This block carries the vertical axis of a desktop printer along two horizontal rods. The datum is the drive screw's axis at mid-carriage.

- The 12 mm rods lie 38 mm above and below the screw. Each runs in two ball bushings, 21 mm outside and 30 mm long.
- The screw's nut has a 22 mm flange, four M3 holes on a 16 mm circle and a pilot 10.2 x 11 mm. Its sprung half reaches 22 mm beyond the flange seat.
- At the left end of travel the motor's coupling, 18 mm in diameter, reaches 22 mm past the block's left end.
- A plate bolts on 23 mm ahead of the screw, with four M5 screws at ±22 mm across and ±20 mm up.
- A thin plate on the right end keeps the bushings in, with two M3 screws 17 mm ahead of the screw and ±24 mm up.
- A 2 mm plate on the left end keeps them in on that side. It is screwed to the carriage's other pieces, not to this block, and has a 22 mm hole for the coupling.
- A panel stands 22 mm behind the screw.
- The stops are 287 mm apart; travel must be at least 196 mm.
- The tool can push up with 141 N, 103 mm ahead of the rods.
- Annual quantity: 100.

Travel is what's left after the carriage's length, so I let the coupling and the nut go inside the block. It is 72 mm long: two 30 mm bushings with 12 mm between them.

From the left, a recess 22 mm wide and 30 mm deep swallows the coupling, with 8 mm to spare at the end of travel. From the right, a 24 x 28 mm recess takes the nut. The 14 mm web between them carries the nut's threads.

The tool's 141 N at 103 mm becomes 141 x 103 / 76 = 191 N fore and aft on each rod, besides 70 N upwards. That is modest for solid 6061, but it needs the bushing bores parallel. Both are reamed through in one holding, together with the nut's seat.

The block is 107 mm high and 38 mm deep, with at least 4.5 mm of wall round the bushings. The M5 threads go in the solid parts between recess and bushing bores.

The model, in FreeCAD:

```python
"""Carriage block. Two bushing bores; the coupling runs into the left recess, the nut sits in the right one."""

import FreeCAD as App
import Part
from FreeCAD import Vector
import math

X, Y = Vector(1, 0, 0), Vector(0, 1, 0)
BOTH = (-1, 1)
PITCH = {2: 0.4, 2.5: 0.45, 3: 0.5, 4: 0.7, 5: 0.8, 6: 1.0}
DRILL_POINT = 118
LEAD_IN = 0.4
NUT_FLANGE_T = 3.5
NUT_CIRCLE = 16
NUT_BORE = 10.5
BUSHING_D = 21
X_AXIS_Y, X_AXIS_Z, X_ROD_GAP = 338, 285.5, 76
X_ROD_Z = [X_AXIS_Z + s * X_ROD_GAP / 2 for s in BOTH]
CARRIAGE_W, CARRIAGE_Y, CARRIAGE_Z = 72, (315, 353), (232, 339)
COUPLING_RECESS, NUT_RECESS = (22, 30), (24, 28)  # diameter and depth
BACK_T = 6
CHEEK_T = 2
X_NUT = Vector(CARRIAGE_W / 2 - NUT_RECESS[1], X_AXIS_Y, X_AXIS_Z)


def square(size):
    return [(a * size / 2, b * size / 2) for a in BOTH for b in BOTH]


def tapped(name, spots, along, grip):
    """Threads for the screws: blind to a pitch and a half past their tips."""
    d, length = [float(n) for n in name.split(" M")[1].split("x")]
    pitch = PITCH[d]
    depth = math.ceil(2 * (length - grip + 1.5 * pitch)) / 2
    # Diameter and depth of the drill under a thread
    core, core_depth = round(d - pitch, 2), depth + math.ceil(4 * pitch) / 2
    point = core / 2 / math.tan(math.radians(DRILL_POINT / 2))
    holes = []
    for at in spots:
        holes += [Part.makeCylinder(d / 2, depth, at, along),
                  Part.makeCylinder(core / 2, core_depth, at, along),
                  Part.makeCone(core / 2, 0, point, at + along * core_depth, along)]
    return holes


def opening(at, along, d, thick):
    return [Part.makeCylinder(d / 2, thick, at, along)]


def seat(at, along, d, depth):
    return [Part.makeCylinder(d / 2, depth, at, along),
            Part.makeCone(d / 2 + LEAD_IN, d / 2, LEAD_IN, at, along)]


def reamed(at, along, d, thick):
    return seat(at, along, d, thick)


def drill(piece, holes, origin):
    """Cuts the holes in the piece that is being built about that origin."""
    for h in holes:
        piece = piece.cut(h.translated(-origin))
    return piece


def about(width, middle=0):
    return middle - width / 2, middle + width / 2


NUT_HOLES = [X_NUT + Vector(0, y, z) for y, z in square(NUT_CIRCLE / math.sqrt(2))]
X_NUT_SCREWS = tapped("ISO4762 M3x10", NUT_HOLES, -X, NUT_FLANGE_T)
CARRIAGE_SCREWS = tapped("ISO10642 M5x16", [Vector(s * 22, CARRIAGE_Y[0], z) for s in BOTH for z in about(40, X_AXIS_Z)], Y, BACK_T)
RETAINER_SCREWS = tapped("ISO7380 M3x8", [Vector(CARRIAGE_W / 2, 321, z) for z in about(48, X_AXIS_Z)], -X, CHEEK_T)
CARRIAGE_BLOCK = Vector(0, X_AXIS_Y, X_AXIS_Z)

CARRIAGE_BLOCK_HOLES = []
for z in X_ROD_Z:
    CARRIAGE_BLOCK_HOLES += reamed(Vector(CARRIAGE_W / 2, X_AXIS_Y, z), -X, BUSHING_D, CARRIAGE_W)
CARRIAGE_BLOCK_HOLES += seat(CARRIAGE_BLOCK + X * (CARRIAGE_W / 2), -X, *NUT_RECESS)
CARRIAGE_BLOCK_HOLES += seat(CARRIAGE_BLOCK - X * (CARRIAGE_W / 2), X, *COUPLING_RECESS)
CARRIAGE_BLOCK_HOLES += opening(X_NUT, -X, NUT_BORE, CARRIAGE_W - NUT_RECESS[1] - COUPLING_RECESS[1])
CARRIAGE_BLOCK_HOLES += X_NUT_SCREWS + RETAINER_SCREWS + CARRIAGE_SCREWS

block = Part.makeBox(CARRIAGE_W, CARRIAGE_Y[1] - CARRIAGE_Y[0], CARRIAGE_Z[1] - CARRIAGE_Z[0],
                     Vector(-CARRIAGE_W / 2, CARRIAGE_Y[0], CARRIAGE_Z[0]) - CARRIAGE_BLOCK)
block = drill(block, CARRIAGE_BLOCK_HOLES, CARRIAGE_BLOCK)

result = block.removeSplitter()
Part.show(result)
```
